Blank for a toy drone's flight controller, which stands upright in a narrow core. Datum: middle of the lower edge, u across, v up, seen from the component side.

- Guides grip a board 19 mm wide and 0.8 mm thick over its lowest 9 mm and its top 2 mm. Floor and cover are 33.5 mm apart.
- Charging socket, centred at u = -2.7: two round pegs at ±2.5, v = 4.2, and two flat tabs at ±3.5, v = 1.5.
- The plug pushes up with 35 N; the cover bears on the middle 7.6 mm of the top edge.
- At u = 4.2 a button's toe and its two guides stand under the board, 3.2 mm wide and 1.3 mm high. The toe's top rises to 1.1 mm.
- Pins, 0.4 mm square: two rows of four at 1.27 mm, centred at u = ±5.15, v = 30.2.
- Three cell leads are soldered near the top, two of 0.9 mm and one of 0.6 mm.
- Up to six 0.6 mm leads pass one side between v = 14.5 and 29. The core's wall leans in there, from 10.4 mm off the middle at the lower end to 10.1 mm at the upper.
- 200,000 a year.

Guides, floor and cover fix the envelope at 19 x 33.5 x 0.8 mm. The blank is routed from FR4, which is stiff enough to carry the plug's push as a strut. Where the cover bears on its top edge, the pressure is 35 / (7.6 x 0.8) = 5.8 MPa.

At full width less than 1 mm would remain beside the board for the leads. So it narrows to 16 mm from v = 14.5 to 29, which leaves over 2 mm a side, and widens again for the upper guides.

A notch 3.6 mm wide and 1.8 mm high clears the button's guides by 0.2 mm a side, and by 0.19 mm at its rounded corners. It clears the pressed toe by 0.7 mm. The toe alone would need less: a notch 1.5 mm high clears it by 0.4 mm, but clears the guides by only about 0.03 mm at the corners. A routed edge is only true to about 0.1 mm either way, so those corners could catch on the guides and hold the board off the floor.

Pin holes are 0.7 mm for 0.4 mm pins. The socket has two 0.85 mm holes and two 1.3 x 0.6 mm slots. The cell's leads get 1.1 mm holes at u = ±1.7 and a 0.7 mm one between them. All corners are rounded to 0.6 mm.

The model, in build123d:

```python
"""Main board."""

from build123d import *

WALL = 0.8
POD_Z = 4.8
FLOOR_Z = POD_Z + WALL
PIN_PITCH = 1.27
PIN_HOLE = 0.7
BOARD_T = 0.8
BOARD_W = 19
BOARD_H = 33.5
BOARD_ROUND = 0.6
WAIST_W, WAIST_V = 16, (14.5, 29)  # lets the leads pass
TOP_BOARD_Z = 37.4
HEADER_X = 5.15
HEADER_DROP = 1.6
HEADER_V = TOP_BOARD_Z - HEADER_DROP - FLOOR_Z
USB_U = -2.7
USB_V = 2.7
USB_PEG, USB_PEG_HOLE, USB_TAB, USB_TAB_HOLE = (2.5, 1.46), 0.85, (3.5, -1.24), (1.3, 0.6)  # its four shell legs
BUTTON_AT = (-4.2, 6.8)
BUTTON_GAP, SWITCH_TRAVEL = 0.3, 0.2  # the gap takes up the tolerances of floor, board and switch
BUTTON_TRAVEL = BUTTON_GAP + SWITCH_TRAVEL
TOE_H = 0.6
TOE_NOTCH_W = 3.6
OVERTRAVEL = 0.7  # also lifts the notch's rounded corners clear of the button's guides
TOE_NOTCH_H = TOE_H + BUTTON_TRAVEL + OVERTRAVEL
CELL_PADS_U, CELL_PADS_V, CELL_HOLE, NTC_V = 1.7, 30.3, 1.1, 31.2


def pin_row(count, pitch=PIN_PITCH):
    return [(k - (count - 1) / 2) * pitch for k in range(count)]


def pair(point):
    return [(side * point[0], point[1]) for side in (-1, 1)]


def main_board_outline():
    with BuildSketch() as outline:
        Rectangle(BOARD_W, BOARD_H, align=(Align.CENTER, Align.MIN))
        with Locations((WAIST_W / 2, WAIST_V[0]), (-WAIST_W / 2 - BOARD_W, WAIST_V[0])):
            Rectangle(BOARD_W, WAIST_V[1] - WAIST_V[0], align=Align.MIN, mode=Mode.SUBTRACT)
        with Locations((-BUTTON_AT[0], 0)):
            Rectangle(TOE_NOTCH_W, 2 * TOE_NOTCH_H, mode=Mode.SUBTRACT)
        fillet(outline.vertices(), BOARD_ROUND)
    return outline.sketch


with BuildPart() as board:
    with BuildSketch():
        add(main_board_outline())
        with Locations(*[(side * HEADER_X + u, HEADER_V) for side in (1, -1) for u in pin_row(4)]):
            Circle(PIN_HOLE / 2, mode=Mode.SUBTRACT)
        with Locations(*pair((CELL_PADS_U, CELL_PADS_V))):
            Circle(CELL_HOLE / 2, mode=Mode.SUBTRACT)
        with Locations((0, NTC_V)):
            Circle(PIN_HOLE / 2, mode=Mode.SUBTRACT)
        with Locations((USB_U, USB_V)):
            with Locations(*pair(USB_PEG)):
                Circle(USB_PEG_HOLE / 2, mode=Mode.SUBTRACT)
            with Locations(*pair(USB_TAB)):
                SlotOverall(*USB_TAB_HOLE, rotation=90, mode=Mode.SUBTRACT)
    extrude(amount=BOARD_T)

result = board.part
```
